A slotted air screen, 1.5 mm thick, hangs under the ceiling of a drug-handling chamber and has to come down for cleaning. Eight small supports on the chamber's walls hold it up, which makes 160 a year. The walls are 2.5 mm 316 stainless and can be reached from outside until the door frame and an air duct are put on, which then lie flat against the wall behind six of the supports. Each support offers a level underside to the screen and takes an M4 screw, 6 mm long under its head, from below, 13 mm from the wall's inner face. There are 38 mm of height above the screen. One support may have to carry 20 N while the screen is being fitted, and chlorine cleaners and ozone reach it.

I cut the lug by laser from 4 mm 316, the walls' own metal. The screw passes 1.5 mm of screen and has 4.5 mm left, so it fills the whole 4 mm thread, one diameter long, with no nut to drop into the chamber.

The plate is 24 mm wide and stands out 22 mm, with its free corners rounded to 4 mm. At its root a tab, 16 mm wide and 2.5 mm long, fits a slot through the wall and ends flush outside. The tab sets height and position without a fixture, and the weld is made from outside, before the door frame and the duct go on, and ground flush so that they lie flat. On the washed face that weld alone leaves a gap of 0.1 mm round the tab, up to 2.5 mm deep, where drug and chlorine cleaner can lodge and pit the steel. So I close it with neutral-cure silicone all round the root, which stands up to ozone. It is gunned from inside after the chamber's last weld, whose heat would spoil it, and before the screen goes up. Underneath, it stands out no more than 0.5 mm from the wall, because the screen's edge begins at 1 mm and the screen must lie level. It is looked over whenever the screen is down for cleaning, and renewed where it has come loose. At 20 N the tab sees 20 x 13 = 260 N mm, about 6 MPa. The thread is drilled and tapped in a jig.

The part in CadQuery (millimetres):

```python
"""Diffuser lug."""

import cadquery as cq

LINER = 2.5
DIFFUSER_LUG_T = 4
LUG_TAB = 16

result = (
    cq.Workplane("XY")
    .center(0, 11)
    .rect(24, 22)
    .extrude(DIFFUSER_LUG_T)
    .edges("|Z and >Y")
    .fillet(4)
)

# welded from outside; inside, silicone seals the root
tab = cq.Workplane("XY").center(0, -LINER / 2).rect(LUG_TAB, LINER).extrude(DIFFUSER_LUG_T)
result = result.union(tab)

hole = cq.Workplane("XY").center(0, 13).circle(4 / 2).extrude(DIFFUSER_LUG_T)
result = result.cut(hole)
```
